The first gear in a toy robot's drive sits on the motor's shaft and turns a crown wheel at a right angle to it.

All distances run from the motor's front face, along its shaft:

- Shaft: 2 mm across, knurled, ending at 8 mm. The gear is pushed on in assembly and must end up at the right depth without a gauge.
- Crown wheel: 24 teeth, module 0.5, 20 degrees. Its teeth cross the shaft's line between 5.2 and 6.3 mm, with tips 2.1 mm and roots 3.3 mm from the shaft's axis.
- Reduction in this stage: 2.4 to 1.
- Free room: from 2 to 9.4 mm.
- Speed 10,000 rpm. Torque 0.5 mN m running, about 1 when the wheel is blocked.
- Quiet, with grease put in once for life.
- 200,000 a year, for a cheap toy.

A ratio of 2.4 against 24 teeth means ten teeth. So few would be undercut, so the profile is shifted outward by 0.3 module. That also thickens the root: 3.95 mm across, leaving 1 mm of wall round the shaft.

The tooth force is tiny, 1 mN m / 2.5 mm = 0.4 N. Grip on the shaft matters more. The bore is 1.95 mm, 0.05 under the shaft, and a 0.3 mm chamfer starts it straight.

Acetal stands the stretch and runs quietly with little grease. Injection moulding gives the teeth without cutting.

The far end is closed by 0.8 mm. The shaft bottoms there, so the teeth always run from 4 to 8 mm and cover the crown's teeth at both sides. The gate is in the middle of this end, so no weld line crosses the press fit.

The model, in build123d:

```python
"""Pinion. z = 0 is its open end, 4 mm from the motor's front face; +z runs along the shaft, away from the motor."""

import math
from build123d import *

LEAD_IN = 0.4
MODULE = 0.5
SMALL = 10
SHIFT = 0.3
BACKLASH = 0.08
PINION_L, PINION_END = 4, 0.8  # the shaft bottoms in the pinion's closed end
AXLE_D = 2
KNURL_PRESS = 0.05
CUT = Mode.SUBTRACT
SIDES = (1, -1)


def level(axis, height):
    """The sketch plane across an axis: (y, z) for x, (x, z) for y, (x, y) for z."""
    return {"x": Plane.YZ.offset(height), "y": Plane.XZ.offset(-height), "z": Plane.XY.offset(height)}[axis]


def cone(axis, at, start, d_start, end, d_end=None):
    way = Vector(*[(end - start) * (axis == a) for a in "xyz"])
    plane = Plane(level(axis, start).from_local_coords(tuple(at)[:2]), z_dir=way)
    if d_end is None:
        return Solid.make_cylinder(d_start / 2, way.length, plane)
    return Solid.make_cone(d_start / 2, d_end / 2, way.length, plane)


def lead_in(axis, at, d, mouth, inward, size=LEAD_IN):
    """The chamfer at the mouth of a bore that runs inward (1 or -1) along the axis."""
    return cone(axis, at, mouth, d + 2 * size, mouth + inward * size, d)


def bore(axis, at, d, mouth, bottom, size=LEAD_IN):
    return cone(axis, at, mouth, d, bottom) + lead_in(axis, at, d, mouth, math.copysign(1, bottom - mouth), size)


def gear_outline(teeth):
    """Involute teeth, one centred on +x; pinions are shifted out, wheels in."""
    shift, addendum = (SHIFT, 0.8) if teeth == SMALL else (-SHIFT, 1)
    pitch, angle = MODULE * teeth / 2, math.radians(20)
    base, tip, root = pitch * math.cos(angle), pitch + MODULE * (addendum + shift), pitch - MODULE * (1.35 - shift)
    involute = lambda a: math.tan(a) - a
    half = lambda r: (MODULE * (math.pi / 2 + 2 * shift * math.tan(angle)) - BACKLASH) / (2 * pitch) + involute(angle) - involute(math.acos(min(base / r, 1)))
    with BuildSketch() as sketch:
        with BuildLine():
            for k in range(teeth):
                at = lambda r, side, k=k: Vector(r, 0).rotate(Axis.Z, 360 * k / teeth + side * math.degrees(half(r)))
                for side in SIDES:
                    Line(at(root, side), at(base, side))
                    ThreePointArc(at(base, side), at((base + tip) / 2, side), at(tip, side))
                Line(at(tip, -1), at(tip, 1))
                Line(at(root, 1), at(root, -1, k + 1))
        make_face()
    return sketch.sketch


with BuildPart() as pinion:
    extrude(gear_outline(SMALL), PINION_L)
    add(cone("z", (0, 0), PINION_L, 3.9, PINION_L + PINION_END, 3.4))
    add(bore("z", (0, 0), AXLE_D - KNURL_PRESS, 0, PINION_L, 0.3), mode=CUT)

result = pinion.part
```
